The head of a cabinet's door handle joins three things: the spindle that works the lock, a key cylinder and the grip. It turns 90°. Datum: spindle axis and door face.

- Behind it is a rose, 36 x 50, whose front is 9 from the door, with a 15.3 mm bore on the axis.
- The spindle is 8 mm square and ends 21 from the door. It has a 3 mm cross hole at 15.
- The cylinder is 13 mm thick, 15 above the axis, and its front is 34 from the door. A 14.4 mm flange at its rear ends 11.5 from the door. It must not be possible to draw it out from the front.
- The grip comes from below with a tenon 20 wide, 12 long and 8 thick, centred 27 from the door. Its shoulder is 25 below the axis.

The grip is pulled with up to 100 N, 94 below the axis. Plant room, 40 °C; 100 a year.

Bores and pockets enter this part from behind, from below and from the side. Laser sintering in PA12 makes them all without a mould, which 100 a year wouldn't pay for. The part is dyed black.

The body matches the rose at 36 x 50 and is 25 deep, so its front is flush with the cylinder. Its front edges are rounded to 2.5 mm for the hand. A 15 mm boss turns in the rose's bore and stops 0.5 mm short of the door, so it doesn't rub.

The spindle's 8.2 mm square hole ends 22 from the door and leaves 12 mm of closed front. Boss and body together hold the spindle over 20.5 mm for the torque of 100 N x 94 mm = 9.4 N m. A 3 mm pin, tight in a 2.92 mm cross hole, keeps the head on. Sintering holds a hole only to some 0.2 mm, so one sintered at 2.92 mm could come out at 3.12 mm and leave the pin loose. The hole is therefore drawn at 2.6 mm, which comes out at 2.8 mm at most, and is reamed to 2.92 mm after sintering.

The cylinder goes in from behind through a 13.2 mm bore. Its flange sits in a 14.8 mm recess, whose shoulder stops it from being drawn out forward. It is glued in, so that it neither turns with its key nor slides back when it is pushed. The grip's tenon is glued into a pocket with 0.2 mm of play.

The part in OpenSCAD (millimetres):

```openscad
// Handle head.

$fn = 96;
eps = 0.01;

PLAY = 0.2;
TIGHT_PLASTIC = 0.08;
HEAD_W = 36;
HEAD_H = 50;
HEAD_T = 25;
ROSE_T = 9;
HEAD_CORNER = 3;
HEAD_FILLET = 2.5;
SPINDLE = 8;
SPINDLE_BOSS = 15;
SPINDLE_BOSS_FROM = 0.5;
SPINDLE_IN = 21;
SPINDLE_PIN_AT = 15;
SPINDLE_PIN = 3;
SPINDLE_PIN_REAMING = 0.32;  // left in the pin's hole, which is reamed to 2.92 after sintering
GRIP_TENON = [20, 12, 8];
GRIP_SEAT = (20 + 34) / 2;
LOCK_Y = 15;
LOCK_D = 13;
LOCK_FLANGE_D = 14.4;
LOCK_FLANGE_TOP = ROSE_T + 2.5;  // keeps the barrel from being drawn out

// An upright corner of the head, rounded over at the top.
module head_corner() {
    rotate_extrude()
        polygon(concat(
            [[0, 0], [HEAD_CORNER, 0]],
            [for (i = [0 : 24])
                [HEAD_CORNER - HEAD_FILLET + HEAD_FILLET * cos(i * 90 / 24),
                 HEAD_T - HEAD_FILLET + HEAD_FILLET * sin(i * 90 / 24)]],
            [[0, HEAD_T]]
        ));
}

module head() {
    translate([0, 0, ROSE_T])
        hull()
            for (x = [-1, 1], y = [-1, 1])
                translate([x * (HEAD_W / 2 - HEAD_CORNER), y * (HEAD_H / 2 - HEAD_CORNER), 0])
                    head_corner();
}

module spindle_boss() {
    translate([0, 0, SPINDLE_BOSS_FROM])
        cylinder(d = SPINDLE_BOSS, h = ROSE_T - SPINDLE_BOSS_FROM + 1);
}

module spindle_hole() {
    side = SPINDLE + PLAY;
    translate([-side / 2, -side / 2, 0])
        cube([side, side, SPINDLE_IN + 1]);
    translate([0, 0, SPINDLE_PIN_AT])
        rotate([90, 0, 90])
            cylinder(d = SPINDLE_PIN - TIGHT_PLASTIC - SPINDLE_PIN_REAMING, h = HEAD_W + 2, center = true);
}

module lock_hole() {
    translate([0, LOCK_Y, ROSE_T - 1])
        cylinder(d = LOCK_D + PLAY, h = HEAD_T + 2);
    translate([0, LOCK_Y, ROSE_T - eps])
        cylinder(d = LOCK_FLANGE_D + 2 * PLAY, h = LOCK_FLANGE_TOP - ROSE_T + eps);
}

module grip_mortise() {
    width = GRIP_TENON[0] + 0.2;
    depth = GRIP_TENON[1] + 0.5;
    height = GRIP_TENON[2] + 0.2;
    translate([-width / 2, -HEAD_H / 2 - eps, GRIP_SEAT - height / 2])
        cube([width, depth + eps, height]);
}

difference() {
    union() {
        head();
        spindle_boss();
    }
    spindle_hole();
    lock_hole();
    grip_mortise();
}
```
